Two pivots of a demolition robot's first arm each need a hub that joins the arm's side walls and holds the bearings.

- Datum: the arm's middle plane, square to the pivot's axis.
- The side walls' outer faces lie at ±40 mm; each wall is 8 mm thick and ends in a 38 mm radius round the pivot.
- Between the walls, two 6 mm closing plates run from one hub to the other and are welded to both; beyond each hub the arm's end is open.
- The fork that holds the pin has its inner faces at ±43 mm.
- From each end comes a bush for a 36 mm seat, 28 mm long, with a 2 mm flange that bears on the hub's end.
- An M6 grease nipple must feed both bushes.
- The pivot carries about 57 kN, with blows from a breaker.
- 300 a year.

A single tube through both walls keeps the two bush seats in line and ties the walls together; two short rings would leave that to the welding. I turn it from S355 tube, which welds to the walls without trouble, and ream the bore after welding because the heat pulls it out of round.

The length is 81 mm, so each end stands 0.5 mm proud of the wall. With the two flanges it measures 85 mm in a fork of 86 mm, which leaves 0.5 mm of play a side.

An outside diameter of 52 mm leaves an 8 mm wall round the 36 mm bore, and 12 mm of plate outside it for the weld. Over both seats the load is 57,000 / (2 × 36 × 28) = 28 MPa.

The bushes leave 25 mm free in the middle. The nipple's hole enters there and fills that space with grease. Before welding, the hub is turned so that this hole faces the arm's open end, clear of the closing plates and within reach of a grease gun. All rims are chamfered 0.8 mm.

The model, in OpenSCAD:

```openscad
// Arm boss.

$fn = 96;

BIG_SEAT = 36;
BIG_BOSS = 52;
BOSS_EDGE = 0.8;
NIPPLE_OFFSET = 0;  // from the middle of a boss
NIPPLE_HOLE = 6;
SHOULDER_BOSS_LENGTH = 81;

eps = 0.01;

module boss(outside, bore, length, bevel = BOSS_EDGE) {
    ro = outside / 2;
    ri = bore / 2;
    h = length / 2;

    difference() {
        rotate_extrude()
            polygon([
                [ri, -h + BOSS_EDGE],
                [ri + BOSS_EDGE, -h],
                [ro - bevel, -h],
                [ro, -h + bevel],
                [ro, h - bevel],
                [ro - bevel, h],
                [ri + BOSS_EDGE, h],
                [ri, h - BOSS_EDGE]
            ]);

        // nipple hole, through the +y wall only
        translate([0, 0, NIPPLE_OFFSET])
            rotate([-90, 0, 0])
                cylinder(d = NIPPLE_HOLE, h = ro + eps);
    }
}

boss(BIG_BOSS, BIG_SEAT, SHOULDER_BOSS_LENGTH);
```
